The rear end of a submerged boat motor must be closed where its shaft comes out, and the same part holds the rear bearing and takes 245 N when the propeller pulls astern. From the rear shoulder of the motor's 92 mm steel shell, a spigot of 84.94 mm with an O-ring reaches 10 mm aft, the 26 × 8 mm bearing sits on the shaft from 9.45 to 17.45 mm and needs another 0.75 mm for a shim and end float, and behind it the shaft is 9.525 mm. Two M6 through-bolts with 11 mm sealing washers under their heads lie 33 mm either side of the axis, the propeller's web turns 33 mm aft, its rim of 40 to 44 mm radius starts 23 mm aft, two screw heads stand 3.5 mm ahead of the web from 18 mm radius outward, a weed cutter sweeps round the outside at 48 mm radius, and 80 caps are needed a year.

Nearly every surface is round about the shaft, so the cap is turned from 6061-T6 bar in one piece and powder-coated outside its seats. Only the two bolt holes are drilled.

An 85 mm bore fits over the shell's spigot and its O-ring. Its floor stops 0.2 mm short of the spigot, so the cap closes on the shell's shoulder.

The bearing slides in a 26.015 mm seat, which lets the shaft grow. The seat ends at a shoulder 18.2 mm from the shell. Astern thrust reaches it through the shim.

Behind the shoulder, a 19.05 mm bore holds two lip seals on the 9.525 mm shaft, one behind the other. A 32 mm boss gives them 6.5 mm of wall and backs up the shoulder. It ends at 31 mm, 2 mm before the propeller's web, and its side clears the screw heads by 2 mm. The face round it lies at 21 mm, 2 mm before the propeller's rim. The 92 mm outside leaves 2 mm to the cutter.

The model, in build123d:

```python
"""Rear cap. +X points aft along the shaft, and the shell's rear shoulder lies at x = 159."""

from build123d import *

ADD = Mode.ADD
CUT = Mode.SUBTRACT
SIDES = (-1, 1)  # port, starboard
CLEAR = {3: 3.4, 4: 4.5, 5: 5.5, 6: 6.6, 8: 9, 10: 11}  # clearance holes
POD_R = 46
SPIGOT_D = 85
SPIGOT = 10
SHELL_END = 159
TIE_R = 33
BEARING = (10, 26, 8)
BEARING_SEATS = (25.99, 26.015)
SEAL = (19.05, 5)
CAP_END, CAP_BOSS = 180, (32, 190)
CAP_FLOOR = SHELL_END + SPIGOT + 0.2


def rod(d, start, end, mode=ADD, d_end=None):
    """A cylinder or cone from one point to another, in the part that is being built."""
    way = Vector(end) - Vector(start)
    plane = Plane(start, z_dir=way)
    add(Solid.make_cone(d / 2, d_end / 2, way.length, plane) if d_end else Solid.make_cylinder(d / 2, way.length, plane), mode=mode)


def outline(points, plane=Plane.XY):
    """A flat face through corners (u, v) or (u, v, radius)."""
    with BuildSketch() as sketch:
        with BuildLine():
            Polyline(*[p[:2] for p in points], close=True)
        make_face()
        for p in points:
            if len(p) > 2 and p[2]:
                fillet(sketch.vertices().sort_by_distance((p[0], p[1], 0))[0], p[2])
    face = sketch.face()
    return plane * (face if face.normal_at().Z > 0 else -face)


def lathe(profile, axis=Axis.Z, mode=ADD):
    """Revolves corners (radius, place along the axis) in the part that is being built."""
    plane = Plane(axis.position, x_dir=(1, 0, 0) if abs(axis.direction.X) < 0.5 else (0, 1, 0), z_dir=axis.direction)
    revolve(outline(profile, Plane(plane.origin, x_dir=plane.x_dir, z_dir=-plane.y_dir)), axis, mode=mode)


def drilled(mouth, inward, d, depth):
    return {"at": tuple(mouth), "along": tuple(inward), "d": d, "depth": depth}


def cut_holes(holes):
    """Cuts drilled and tapped holes into the part that is being built; threads are plain, at their major diameter."""
    if holes:
        add([Solid.make_cylinder(h.get("tap", h["d"]) / 2, h["depth"], Plane(h["at"], z_dir=h["along"])) for h in holes], mode=CUT)
    for h in holes:
        if "countersink" in h:
            rod(h["countersink"], h["at"], Vector(h["at"]) + Vector(h["along"]) * ((h["countersink"] - h["d"]) / 2), CUT, h["d"])


X = Vector(1, 0, 0)
SEAL_X = CAP_FLOOR + BEARING[2]
CAP_INSIDE = [(SPIGOT_D / 2 + 1, SHELL_END), (SPIGOT_D / 2, SHELL_END + 1), (SPIGOT_D / 2, CAP_FLOOR), (BEARING_SEATS[1] / 2 + 0.5, CAP_FLOOR), (BEARING_SEATS[1] / 2, CAP_FLOOR + 0.5),
              (BEARING_SEATS[1] / 2, SEAL_X), (SEAL[0] / 2, SEAL_X), (SEAL[0] / 2, SEAL_X + 2 * SEAL[1] + 0.5), (6, SEAL_X + 2 * SEAL[1] + 0.5)]
CAP_OUTSIDE = [(CAP_BOSS[0] / 2 - 1, CAP_BOSS[1]), (CAP_BOSS[0] / 2, CAP_BOSS[1] - 1), (CAP_BOSS[0] / 2, CAP_END), (POD_R - 1, CAP_END), (POD_R, CAP_END - 1)]

with BuildPart() as part:
    lathe([*CAP_INSIDE, (6, CAP_BOSS[1]), *CAP_OUTSIDE, (POD_R, SHELL_END)], Axis.X)
    cut_holes([drilled((CAP_END, s * TIE_R, 0), -X, CLEAR[6], CAP_END - CAP_FLOOR) for s in SIDES])

result = part.part
```
